- Joins the end of a hollow frame member squarely to the side of another, in a robot's transport stand.
- Datum: the centre of the member's end face, z outward along its axis.
- The member is 45 mm square outside. Its hollow has eight sides: 38 mm across the four main flats, each 24 mm wide. A 9 mm hole for an M8 x 12 screw lies in one main flat, at z = -16.5. The screw's head bears 21 mm from the axis.
- The member butts against a rail that has a groove 24 mm wide and 1.5 mm deep. The groove runs at right angles to the first screw. In its floor, on the axis, is a 9 mm hole for a second M8 x 12 screw, which comes from inside the rail through a 2 mm wall.
- Load: a 200 N push at the top of the frame puts 101 N m on the feet of three posts, 34 N m on each joint.
- Indoors, dry.
- 1,500 a year.

One screw on the axis can pull a joint tight, but it leaves the member free to turn. The plug therefore ends in a tongue 23.6 mm wide, 37.7 mm long and 1.5 mm high, which lies in the rail's groove. With 0.4 mm of play it lets the member turn by about 0.6° at most. The tongue is as high as the groove is deep, so it can touch the groove's floor before the member's end meets the rail. The end screw is therefore tightened first and the side screw last, with the member pressed against the rail; the 9 mm hole gives the side screw 0.5 mm each way for that.

The body is an eight-sided block, 37.7 mm across, so it slides into the hollow with 0.15 mm on each side. It is 35 mm long, which puts the side screw near its middle.

Both threads are M8 and 12 mm deep, and each screw engages about 10 mm. The side screw's tip stops 9 mm from the axis, clear of the end screw.

Under 34 N m the member tips over its edge, 22.5 mm from the screw, which then pulls with 34 / 0.0225 = 1.5 kN. Threads 10 mm long in 6061-T6 carry that easily. The blocks are sawn from aluminium, milled, tapped and tumbled.

The model, in CadQuery:

```python
"""Joint plug. Fills the end of a profile; its tongue lies in the recess of the side rail"""

import cadquery as cq

PITCH = {3: 0.5, 4: 0.7, 5: 0.8, 6: 1, 8: 1.25, 10: 1.5}
PROFILE = 45
PROFILE_WALL = 2
RECESS_W = 24
RECESS = 1.5
WALL_OUT = PROFILE / 2 - RECESS
WALL_IN = WALL_OUT - PROFILE_WALL
PLUG_L, PLUG_SCREW, PLUG_TAP, PLUG_HALF, TONGUE_W = 35, 16.5, 12, WALL_IN - 0.15, RECESS_W - 0.4


def core(d):
    return round(d - PITCH[d] + 0.01, 1)


tongue = cq.Workplane("XY").box(TONGUE_W, 2 * PLUG_HALF, RECESS, centered=(True, True, False))

plug = (
    cq.Workplane("XY", origin=(0, 0, -PLUG_L))
    .box(2 * PLUG_HALF, 2 * PLUG_HALF, PLUG_L, centered=(True, True, False))
    .edges("|Z")
    .chamfer(PLUG_HALF - TONGUE_W / 2)
    .union(tongue)
    .copyWorkplane(cq.Workplane("XY", origin=(0, 0, RECESS)))
    .cboreHole(core(8), 8, PLUG_TAP)
    # Tapped hole; its core hole runs three pitches deeper, and just breaks into the one on the axis.
    .copyWorkplane(cq.Workplane("YZ", origin=(PLUG_HALF, 0, -PLUG_SCREW)))
    .cboreHole(core(8), 8, PLUG_TAP, depth=PLUG_TAP + 3 * PITCH[8])
)

result = plug
```
